- Fixed case of a sealed, geared wheel motor. z runs along the axis towards the leg.
- Face at z = 37, all on an 86 mm circle: six M4 for the leg (±11.25° about 90°, 180°, 270°), eight M3 for the cover (22.5° + 45°k), four 4 mm dowels (33°, 125°, 235°, 327°). The cover's 79.92 mm spigot enters 4.5 mm; the cover must come off without prying.
- Stator: 79.84 mm diameter, z = 1 to 21.15, 6.1 Nm, 33 W. Coils reach z = −2.5.
- Rotor: 52.5 mm bore, z = 1 to 24, turning round the greased gears.
- Ring gear: 49.26 mm body up to z = 11; twelve-lobed collar, 51.84 mm over lobes, z = −2.5 to −0.8; 29 Nm.
- Bearings: 52 × 7 from z = −9.6 (1.6 kN); 37 × 7 from z = 15.5 (1.3 kN, floating).
- Seal carrier at z = −11.3: 68 mm, six M2.5 on 61 mm (30° + 60°k).
- Immersed outdoors; 1,000 a year.

One piece has to cool the stator, hold two bearings in line and keep grease from the motor. I turn and mill it from 6061, which conducts heat well, and anodise it against water.

The stator's seat is a 79.9 mm bore in a 1.75 mm wall, so heat has a short way out. A rib 0.8 mm high stops the stack turning.

The hub rises inside the rotor as a dome, 52 mm across, which clears the rotor by 0.25 mm. It holds the ring gear and the inner bearing. A 0.7 mm lip above that bearing lets it float but not walk out. An annular groove lightens the dome's top.

Twelve pockets behind the output bearing's shoulder take the ring's lobes, since a press fit in aluminium loosens when hot.

The flange is 9 mm thick, enough for 6.5 mm of M4 thread. Its two tabs are tapped M3 right through, for screws that push the cover off.

The model, in CadQuery:

```python
"""Housing."""

import math
import cadquery as cq

NOSE_Z = -11.3
BEARING_Z = -9.6
BARREL_Z = -5.3
WELL_Z = -3.3
FLOOR_Z = 0
STACK_Z = 1
HUB_TOP = 23.5
FLANGE_Z = 28
HOUSING_TOP = 37
PITCH = {2.5: 0.45, 3: 0.5, 4: 0.7}
CLEARANCE = {2.5: 2.9, 3: 3.4, 4: 4.3}
DRILL_POINT = 140
DOWEL_D = 4
DOWEL_SINK = 6
LEG_THREAD = 6.5
COVER_THREAD = 6
GLAND_THREAD = 5
FLANGE_R = 47
LEG_R = 43
COVER_SCREWS = [22.5 + 45 * k for k in range(8)]
LEG_HOLES = [side + turn for side in (90, 180, 270) for turn in (-11.25, 11.25)]
LEG_DOWELS = [33, 125, 235, 327]  # the cover goes over them one way round only
TABS, TAB_W, JACK_R = [90, 270], 9, 43.5
LUGS, LUG_R = 8, 47.7
SMALL_NOTCHES, NOTCH_D, NOTCH_R = [10, 147, 213, 350], 5, 47.6
BORE_R, BARREL_R, NOSE_R, LUG_Z, LUG_TOP = 40, 41.7, 34, 18, 27.5
SEAT_R, SEAT_TOP, LEDGE_R = 39.95, 31.5, 38.4
KEY_D, KEY_H, KEY_ROOT = 4, 0.8, 5.2
HUB_R, HUB_FOOT_R, HUB_FOOT_TOP, HUB_GROOVE = 26, 28.2, 0.3, (20.3, 24.7, 17.4)  # the groove's two walls and its floor
DOME_R, DOME_Z = 23.3, 15.6
KEEPER_R, KEEPER_PLAY = 17.7, 0.3  # a lip over the floating cage bearing, so that it cannot walk out
GLAND_SCREW_R, GLAND_SCREWS = 30.5, [30 + 60 * k for k in range(6)]
FACE_SEAL_R, FACE_GROOVE_W, FACE_GROOVE_DEPTH = 27.5, 1.5, 0.7
GEAR_W = 11
RING_R, RING_COLLAR_R = 24.65, 24.8
LOBES = 12
LOBE_R = 1.6
LOBE_TIP_R = 25.9
LOBE_FLOOR = -0.6
OUTPUT_BEARING = (40, 52, 7)
CAGE_BEARING = (25, 37, 7)
CAGE_BEARING_Z = 15.5


def polar(r, angle):
    return r * math.cos(math.radians(angle)), r * math.sin(math.radians(angle))


def circle_of(r, angles):
    return [polar(r, a) for a in angles]


def broken(points):
    """A closed outline with its corners broken: a point's third number is its chamfer."""
    out = []
    for k, (x, y, *size) in enumerate(points):
        if not size:
            out.append((x, y))
            continue
        for i in (k - 1, k + 1):
            dx, dy = points[i % len(points)][0] - x, points[i % len(points)][1] - y
            part = size[0] / math.hypot(dx, dy)
            out.append((x + part * dx, y + part * dy))
    return out


def turned(points):
    """A half section revolved about z."""
    return cq.Workplane("XZ").polyline(broken(points)).close().revolve(360, (0, 0, 0), (0, 1, 0))


def level(z):
    return cq.Workplane("XY", origin=(0, 0, z))


def ring(bore, outside, z0, z1):
    return level(z0).circle(outside / 2).circle(bore / 2).extrude(z1 - z0)


def drill_depth(size, thread):
    return thread + 1.6 * PITCH[size]


def blind(steps, z, way):
    """The cutter of a blind hole from z along way: (diameter, depth) steps and the drill's point."""
    points, reached = [(0, z)], 0
    for d, depth in steps:
        points += [(d / 2, z + way * reached), (d / 2, z + way * depth)]
        reached = depth
    points.append((0, z + way * (reached + d / 2 / math.tan(math.radians(DRILL_POINT / 2)))))
    return turned(points)


def tapped(size, thread, z, way):
    return blind([(size, thread), (size - PITCH[size], drill_depth(size, thread))], z, way)


def reamed(d, depth, z, way):
    return blind([(d, depth), (d - 0.2, depth + 0.6)], z, way)


def placed(cutter, points):
    """A copy of the cutter at each point."""
    return cq.Workplane("XY").pushPoints(points).eachpoint(lambda loc: cutter.val().moved(loc))


OUTPUT_SEAT_R, CAGE_SEAT_R, BEARING_TOP = OUTPUT_BEARING[1] / 2, CAGE_BEARING[1] / 2, BEARING_Z + OUTPUT_BEARING[2]
HOUSING_OUTSIDE = [(NOSE_R, NOSE_Z, 0.3), (NOSE_R, BARREL_Z), (BARREL_R, BARREL_Z, 0.5), (BARREL_R, LUG_Z), (LUG_R, LUG_Z, 0.3), (LUG_R, LUG_TOP)]
HOUSING_FLANGE = [(FLANGE_R, LUG_TOP), (FLANGE_R, HOUSING_TOP, 0.3)]
HOUSING_MOUTH = [(BORE_R + 0.4, HOUSING_TOP), (BORE_R, HOUSING_TOP - 1), (BORE_R, SEAT_TOP), (LEDGE_R, SEAT_TOP)]
HOUSING_WELL = [(LEDGE_R, WELL_Z), (HUB_FOOT_R, WELL_Z), (HUB_FOOT_R, HUB_FOOT_TOP), (HUB_R, HUB_FOOT_TOP), (HUB_R, HUB_TOP, 0.3)]
KEEPER_Z = CAGE_BEARING_Z + CAGE_BEARING[2] + KEEPER_PLAY
HOUSING_DOME = [(KEEPER_R, HUB_TOP), (KEEPER_R, KEEPER_Z), (CAGE_SEAT_R, KEEPER_Z), (CAGE_SEAT_R, DOME_Z, 0.4), (DOME_R, DOME_Z), (DOME_R, GEAR_W)]
HOUSING_RING_SEAT = [(RING_R, GEAR_W), (RING_R, FLOOR_Z + 0.5), (RING_COLLAR_R, FLOOR_Z), (RING_COLLAR_R, BEARING_TOP, 0.2)]
HOUSING_BEARING_SEAT = [(OUTPUT_SEAT_R, BEARING_TOP), (OUTPUT_SEAT_R, NOSE_Z, 0.3)]
LUG_CORNER, TAB_RELIEF = 4.2, (46.4, 6.2, 3.4)  # the relief's place along and across a tab, and its diameter


def lug_plan():
    """The barrel with its lugs, seen along the axis."""
    return (
        cq.Sketch()
        .circle(BARREL_R)
        .parray(FLANGE_R - 2, 0, 360, LUGS)
        .rect(12, TAB_W)
        .reset()
        .clean()
        .vertices()
        .filter(lambda v: v.Center().Length < FLANGE_R)
        .fillet(LUG_CORNER)
        .reset()
    )


def seat_plan():
    """The stator's seat with its key rib on +x."""
    return (
        cq.Sketch()
        .circle(SEAT_R)
        .push([(SEAT_R - KEY_H + KEY_D / 2, 0)])
        .circle(KEY_D / 2, mode="s")
        .reset()
        .vertices()
        .fillet(KEY_ROOT)
        .reset()
    )


def lobe_plan():
    """The ring gear's seat in the hub with its pockets."""
    return (
        cq.Sketch()
        .circle(RING_COLLAR_R)
        .parray(LOBE_TIP_R - LOBE_R, 0, 360, LOBES)
        .circle(LOBE_R)
        .reset()
        .clean()
        .vertices()
        .filter(lambda v: v.Center().Length < (RING_COLLAR_R + LOBE_TIP_R) / 2)
        .fillet(LOBE_R)
        .reset()
    )


def flange_notches():
    """Notches in the housing's flange, and reliefs beside its two tabs."""
    height = HOUSING_TOP - FLANGE_Z
    notches = level(FLANGE_Z).pushPoints(circle_of(NOTCH_R, SMALL_NOTCHES)).circle(NOTCH_D / 2).extrude(height)
    reliefs = (
        level(FLANGE_Z)
        .rarray(2 * TAB_RELIEF[1], 2 * (TAB_RELIEF[0] + 1), 2, 2)
        .slot2D(2 + TAB_RELIEF[2], TAB_RELIEF[2], 90)
        .extrude(height)
    )
    return notches.union(reliefs)


# The hub is a closed dome: with the sealed bearings it keeps the gears' grease from motor and board
housing = turned(HOUSING_OUTSIDE + HOUSING_FLANGE + HOUSING_MOUTH + HOUSING_WELL + HOUSING_DOME + HOUSING_RING_SEAT + HOUSING_BEARING_SEAT)
lugs = level(LUG_Z).placeSketch(lug_plan()).extrude(FLANGE_Z - LUG_Z)
housing = housing.cut(level(LUG_Z).circle(FLANGE_R + 10).extrude(FLANGE_Z - LUG_Z).cut(lugs))
housing = housing.cut(flange_notches())

# The stator's seat over its ledge, and a groove that lightens the dome
seat = level(STACK_Z).placeSketch(seat_plan()).extrude(SEAT_TOP - STACK_Z)
housing = housing.cut(seat.cut(level(STACK_Z).circle(HUB_FOOT_R).extrude(SEAT_TOP - STACK_Z)))
housing = housing.cut(ring(2 * HUB_GROOVE[0], 2 * HUB_GROOVE[1], HUB_GROOVE[2], HUB_TOP))

# Pockets for the ring gear's lobes, behind the output bearing's shoulder
housing = housing.cut(level(BEARING_TOP).placeSketch(lobe_plan()).extrude(LOBE_FLOOR - BEARING_TOP))

# Groove of the gland's O-ring
housing = housing.cut(ring(2 * FACE_SEAL_R - FACE_GROOVE_W, 2 * FACE_SEAL_R + FACE_GROOVE_W, NOSE_Z, NOSE_Z + FACE_GROOVE_DEPTH))

housing = (
    housing
    .cut(placed(tapped(2.5, GLAND_THREAD, NOSE_Z, 1), circle_of(GLAND_SCREW_R, GLAND_SCREWS)))
    .cut(placed(tapped(3, COVER_THREAD, HOUSING_TOP, -1), circle_of(LEG_R, COVER_SCREWS)))
    .cut(placed(tapped(4, LEG_THREAD, HOUSING_TOP, -1), circle_of(LEG_R, LEG_HOLES)))
    .cut(placed(reamed(DOWEL_D, DOWEL_SINK, HOUSING_TOP, -1), circle_of(LEG_R, LEG_DOWELS)))
)

# Jacking screws in the tabs push the cover off its seal and pins, with the wheel off
jack = blind([(CLEARANCE[3], FLANGE_Z - LUG_Z), (3, HOUSING_TOP - LUG_Z)], LUG_Z, 1)
housing = housing.cut(placed(jack, circle_of(JACK_R, TABS)))

result = housing
```
